- Closes the gap between two busway housings at a joint. The same piece serves above and below.
- Datum: joint bolt axis, on the duct's centreline.
- Housings: 162 mm wide, lips 60 mm from the centreline with 126 mm open between them. They end 90 mm to either side of the bolt.
- Holes for 4.2 mm tapping screws in both side walls, 50 mm from the centreline: 135 mm ahead of the bolt and 98 mm behind it.
- The housing behind slides 1 mm in and 4.5 mm out; the cap must not hold it.
- Ahead, an outlet's latch begins 212.6 mm from the bolt. It is 16 mm wide, and a finger must reach it. Up to there the duct must be covered. Inside the lips, a steel plate 44 mm from the centreline closes the housing ahead from 90 to 234 mm.
- From 175 mm ahead, the lips stay free for plugs. Behind, a plug's slot in a lip begins 112.8 mm from the bolt, and stays free too.
- 2,000 a year; indoors.

The cap has to cover, let the joint slide and keep off the latch. A shallow folded channel does it: 1.5 mm DC01, laser-cut, bent and painted.

It lies on the lips and reaches 17.5 mm down over the side walls, with 0.4 mm of play a side. Screws go in from the sides, so none enters the space above the conductors. The front holes are round. The rear ones are slots 10.5 mm long, which let a 4.2 mm screw follow the housing. As the two pairs lie at different distances from the bolt, the cap fits one way round only.

The channel runs from 111 mm behind the bolt to 170 mm ahead. From there a flat tongue, 124 mm wide, covers the opening between the lips and leaves the lips themselves free. It ends at 212 mm, just short of the latch, with a notch of 24 x 12 mm for a finger. Under the notch lies only the housing's closed plate.

Painted all over, the cap would have no sure earth, though it covers a live 600 V joint: the heads of its screws would bear on paint. So a spot of 10 mm round each front hole is masked on the outside before painting. There the screws' 8 mm heads bear on bare steel, and as their threads cut into the steel of the earthed housing ahead, they bond the cap to it.

The model, in FreeCAD:

```python
"""Joint cap. Its tongue covers the housing as far as the first outlet."""

import FreeCAD as App
import Part
from FreeCAD import Vector

THIN = 1.5  # housing sheet; mild steel is folded to an inside radius of one thickness
CLEAR_42 = 5
BAR_H = 80
WRAP = 1  # glass and polyester tape, class B
LINER = 1.5  # glass-polyester between a bar's edge and the steel, class B
SLIP_IN, SLIP_OUT = 1, 4.5  # travel of a joint on the housing behind it; at full load the bars outgrow the housing by 2.8
DUCT_W, DUCT_H = 162, 120
PLATE_Z = BAR_H / 2 + WRAP + LINER  # inner face of top and bottom plate
CAP_FRONT, CAP_TONGUE, CAP_SCREW_Y = 170, 212, 135  # from the joint bolt
CAP_BACK, CAP_SLOT_Y = 111, 98  # the cap ends short of the plug's slot in the lip behind, and fits one way round only
CAP_SCREW_Z = 50  # in the middle of the rails' walls
CAP_PLAY = 0.4
TONGUE_W, TONGUE_R, THUMB_W, THUMB_L, THUMB_R = 124, 3, 24, 12, 5


def rounded_bar(start, end, half_width, top, radius):
    """A bar along y that stands on PLATE_Z, with its two long upper edges rounded."""
    bar = Part.makeBox(2 * half_width, end - start, top - PLATE_Z, Vector(-half_width, start, PLATE_Z))
    edges = [e for e in bar.Edges
             if abs(e.CenterOfMass.x) > half_width - 0.01 and e.CenterOfMass.z > top - 0.01]
    return bar.makeFillet(radius, edges)


def slot(y, z, length, width, depth):
    """A slot along y, reaching depth to both sides of the YZ plane."""
    r = width / 2
    a = length / 2 - r
    x = -depth
    outline = Part.Wire([
        Part.LineSegment(Vector(x, y - a, z - r), Vector(x, y + a, z - r)).toShape(),
        Part.Arc(Vector(x, y + a, z - r), Vector(x, y + a + r, z), Vector(x, y + a, z + r)).toShape(),
        Part.LineSegment(Vector(x, y + a, z + r), Vector(x, y - a, z + r)).toShape(),
        Part.Arc(Vector(x, y - a, z + r), Vector(x, y - a - r, z), Vector(x, y - a, z - r)).toShape(),
    ])
    return Part.Face(outline).extrude(Vector(2 * depth, 0, 0))


EDGE_X = (DUCT_W - THIN) / 2
EDGE_Z = (DUCT_H - THIN) / 2
CAP_X, CAP_Z = EDGE_X + THIN + CAP_PLAY, EDGE_Z + THIN  # middle of the cap's sheet


def cap(start, end):
    """A shallow channel that lies on the lips, and is screwed to the rails from the sides; behind the joint, through slots."""
    outside = rounded_bar(start, end, CAP_X + THIN / 2, CAP_Z + THIN / 2, 2 * THIN)
    inside = rounded_bar(start, end, CAP_X - THIN / 2, CAP_Z - THIN / 2, THIN)
    # outside, a spot of 10 round each front hole is masked from paint: its screw earths the cap
    screws = Part.makeCylinder(CLEAR_42 / 2, 2 * DUCT_W, Vector(-DUCT_W, CAP_SCREW_Y, CAP_SCREW_Z), Vector(1, 0, 0))
    slots = slot(-CAP_SLOT_Y + (SLIP_IN - SLIP_OUT) / 2, CAP_SCREW_Z, SLIP_IN + SLIP_OUT + CLEAR_42, CLEAR_42, DUCT_W)
    return outside.cut(inside).cut(screws).cut(slots)


tongue = Part.makeBox(TONGUE_W, CAP_TONGUE - CAP_FRONT, THIN, Vector(-TONGUE_W / 2, CAP_FRONT, DUCT_H / 2))
thumb = Part.makeBox(THUMB_W, 2 * THUMB_L, THIN, Vector(-THUMB_W / 2, CAP_TONGUE - THUMB_L, DUCT_H / 2))
thumb = thumb.makeFillet(THUMB_R, [e for e in thumb.Edges if abs(e.Length - THIN) < 0.01])
tongue = tongue.cut(thumb)
tips = [e for e in tongue.Edges if abs(e.Length - THIN) < 0.01 and e.CenterOfMass.y > CAP_TONGUE - 0.01]
tongue = tongue.makeFillet(TONGUE_R, tips)

result = cap(-CAP_BACK, CAP_FRONT).fuse(tongue).removeSplitter()
Part.show(result)
```
